In a robot's hollow wrist, this part holds the outer ring of a crossed-roller bearing down in its housing, under a gear that turns with the inner ring. The housing's top face is the datum: the bearing, 66 mm across, stands 0.15 mm above it, its inner ring measures 56 mm outside and its outer ring 59 mm inside, and six M3 threads lie on a 76 mm circle. The gear's hub is 56 mm across, its teeth turn over the screws 7.1 mm above the face, a pinion reaches in to 41 mm from the axis at 6.1 mm, and the wall round it all is 87 mm across; bending the wrist loads the bearing with up to 34 N m, everything runs in grease, and 2,000 are needed a year.

The bearing stands proud, so a flat ring screwed to the housing presses on the bearing before it can touch the housing. No step has to be machined, and I cut the ring by laser from 3 mm S235 and zinc it.

The hole is 61 mm. It covers the outer ring by 2.5 mm all round, and clears the turning inner ring and the gear's hub by 2.5 mm. The outside is 85 mm, 1 mm inside the wall, which leaves 2.8 mm of metal beyond the screw holes.

Tilting pushes up on one side of the bearing with about 34 / 0.066 = 515 N, which six M3 screws hold easily.

Height matters more. Ring and bearing stand 3.15 mm above the housing, and low button heads add 1.65 mm. That passes under the gear's teeth with 2.3 mm to spare; cap heads, 3 mm high, would leave 1 mm.

CAD program (build123d, mm):

```python
"""J6 clamp ring. z = 0 is its underside, which lies on the bearing, 0.15 above the housing's top face; z points up to the gear."""

from dataclasses import dataclass
from math import acos, atan2, cos, degrees, dist, radians, sin
from build123d import *

CLEAR = {3: 3.4, 4: 4.5, 5: 5.5, 6: 6.6, 8: 9, 10: 11, 16: 18}
CENTRE = [(0, 0)]
CUT = Mode.SUBTRACT


def polar(r, angle, centre=(0, 0)):
    return centre[0] + r * cos(radians(angle)), centre[1] + r * sin(radians(angle))


def ring(circle, count, first=0, centre=(0, 0)):
    return [polar(circle / 2, first + 360 * k / count, centre) for k in range(count)]


def point(side, at, level):
    """A place given on the two other axes, (y, z), (x, z) or (x, y), at a level along the axis that side names."""
    k = "XYZ".index(side[-1])
    return Vector(*at[:k], level, *at[k:2])


def facing(side, at=(0, 0), level=0):
    """The plane at that place whose z looks toward side."""
    return Plane(point(side, at, level), x_dir=point(side, (1, 0), 0), z_dir=point(side, (0, 0), -1 if "-" in side else 1))


def arcs(circles):
    """Start, middle and end of each circle's arc, where straight lines touch its neighbours."""
    normals = [degrees(atan2(b[1] - a[1], b[0] - a[0]) - acos((a[2] - b[2]) / dist(a[:2], b[:2]))) for a, b in zip(circles, circles[1:] + circles[:1])]
    for (u, v, r), first, last in zip(circles, normals[-1:] + normals[:-1], normals):
        sweep = (last - first) % 360 if r > 0 else -((first - last) % 360)
        yield [polar(r, first + sweep * share, (u, v)) for share in (0, 0.5, 1)]


def sketch(side, circles, level):
    """The face inside an outline, looking toward side."""
    plane = facing(side, circles[0][:2], level)
    if len(circles) == 1:
        return Face(Wire.make_circle(circles[0][2], plane))
    spans = [[point(side, p, level) for p in arc] for arc in arcs(circles)]
    face = Face(Wire([edge for a, b in zip(spans, spans[1:] + spans[:1]) for edge in (Edge.make_three_point_arc(*a), Edge.make_line(a[2], b[0]))]))
    return face if face.normal_at().dot(plane.z_dir) > 0 else -face


def pad(side, circles, start, end, edge=0, draft=0, mode=Mode.ADD):
    """Extrudes an outline along an axis, with draft, and rounds its far edge."""
    side = "+-"[end < start] + side[-1]
    with BuildPart() as feature:
        extrude(sketch(side, circles, start), abs(end - start), dir=facing(side).z_dir)
        if draft:
            walls = [face for face in feature.faces() if abs(face.normal_at().dot(facing(side).z_dir)) < 0.5]
            add(feature.solid().draft(walls, facing(side, level=start), draft), mode=Mode.REPLACE)
        if edge:
            fillet(feature.faces().sort_by(Axis((0, 0, 0), facing(side).z_dir))[-1].edges(), edge)
    add(feature.part, mode=mode)


def rod(d, start, end, side="Z", at=CENTRE, mode=Mode.ADD):
    add([Solid.make_cylinder(d / 2, abs(end - start), facing(side[-1], p, min(start, end))) for p in at], mode=mode)


@dataclass
class Sheet:
    """A sheet piece: its flat, and bends (from, to, angle) that fold what lies to the right of their line."""

    thickness: float
    outline: list
    holes: list
    bends: tuple = ()
    taps: tuple = ()  # (size, places)
    k = 0.38

    def allowance(self, angle):
        return radians(abs(angle)) * self.thickness * (1 + self.k)


def holes(d, places):
    return [[(*at, d / 2)] for at in places]


CLAMP_SCREWS = ring(76, 6)
CLAMP_RING = Sheet(3, [(0, 0, 42.5)], [*holes(61, CENTRE), *holes(CLEAR[3], CLAMP_SCREWS)])
sheet = CLAMP_RING

t = sheet.thickness
with BuildPart() as piece:
    pad("Z", sheet.outline, 0, t)
    for outline in sheet.holes:
        pad("Z", outline, 0, t, mode=CUT)
    for size, places in sheet.taps:
        rod(size, 0, t, at=places, mode=CUT)
    for a, b, angle in sheet.bends:
        along, zone = (Vector(*b) - Vector(*a)).normalized(), sheet.allowance(angle)
        out = along.cross(Vector(0, 0, 1))
        start = Vector(*a) - out * zone / 2
        beyond = Solid.make_box(400, dist(a, b), t, Plane(start, x_dir=out))
        root = (piece.part & beyond).faces().sort_by(Axis(start, out))[0]
        flange = piece.part & beyond.translate(out * zone)
        hinge = Axis(start + Vector(0, 0, 2 * t if angle > 0 else -t), along * (-1 if angle > 0 else 1))
        add(beyond, mode=CUT)
        revolve(root, hinge, abs(angle))
        add(flange.translate(out * -zone).rotate(hinge, abs(angle)))

result = piece.part
```
